- Job: stands between the two round hub plates of a multirotor aircraft, above a landing leg, and passes the leg's load into both plates.
- Datum: top of the lower plate, above the leg's pivot; x outboard, y fore and aft.
- The plates are 1.9 mm thick and 36 mm apart.
- M3 screws enter from above and from below at x ±5.5, y ±23. They reach up to 7.1 mm in.
- Load: a landing pushes up with 140 N, 110.4 mm outboard, which is 15.5 N m. The same force may come 225 mm fore or aft, which is 31.5 N m.
- Room: the plates' rim has a radius of 153 mm about the hub's axis, at x = -142. The arm fittings leave y ±34.
- Outdoors, light rain.
- 50 a year.

The plates are weak in bending but stiff in their own planes, so the block turns the leg's moment into a push on one plate and a pull on the other: 15.5/0.0379 = 410 N.

Two ends, 18 x 8 mm, carry this sideways moment at about 20 MPa across the threads. A 3 mm web joins them along y. It takes the fore-and-aft case, 31.5/0.0379 = 830 N, at about 7 MPa in shear, so the middle needs no more metal.

It is milled from 6061, tumbled and anodised. The 6.5 mm radii beside the web let a 12 mm cutter reach down the full 36 mm. The 3 mm outer corners keep the block inside the plates' rim. Each end has four M3 threads, 9 mm deep, which leaves solid metal between the upper and lower holes.

The model, in CadQuery:

```python
"""Leg block. Hands the leg's moment to both plates in their planes."""

import cadquery as cq

HUB_GAP = 36
PILLAR_TAP = 9
BLOCK_W, BLOCK_END, BLOCK_WEB, BLOCK_R = 18, 8, 3, 6.5  # a web between the plates over each leg
PITCH = {3: 0.5}
LEG_SCREW_Y = 23
LEG_SCREWS = [(x, y) for x in (-5.5, 5.5) for y in (-LEG_SCREW_Y, LEG_SCREW_Y)]


def tapped(body, face, points, d, depth):
    """Blind threads, with the core drilled four pitches deeper."""
    return (
        body.faces(face)
        .workplane(origin=(0, 0, 0))
        .pushPoints(points)
        .hole(d, depth)
        .pushPoints(points)
        .hole(d - PITCH[d], depth + 4 * PITCH[d])
    )


def block():
    inner, half = LEG_SCREW_Y - BLOCK_END / 2, BLOCK_W / 2
    ends = (
        cq.Workplane("XY")
        .pushPoints([(0, -LEG_SCREW_Y), (0, LEG_SCREW_Y)])
        .rect(BLOCK_W, BLOCK_END)
        .extrude(HUB_GAP)
    )
    body = ends.union(cq.Workplane("XY").rect(BLOCK_WEB, 2 * LEG_SCREW_Y).extrude(HUB_GAP))
    # web roots, then the inner and outer corners of the ends
    body = body.edges("|Z").filter(lambda e: abs(e.Center().x) < BLOCK_WEB).fillet(BLOCK_R)
    body = (
        body.edges("|Z")
        .filter(lambda e: abs(e.Center().x) > half - 0.1 and abs(e.Center().y) < inner + 0.1)
        .fillet(0.8)
    )
    return body.edges("|Z and (<Y or >Y)").fillet(3)


web = block()
for face in (">Z", "<Z"):
    web = tapped(web, face, LEG_SCREWS, 3, PILLAR_TAP)

result = web
```
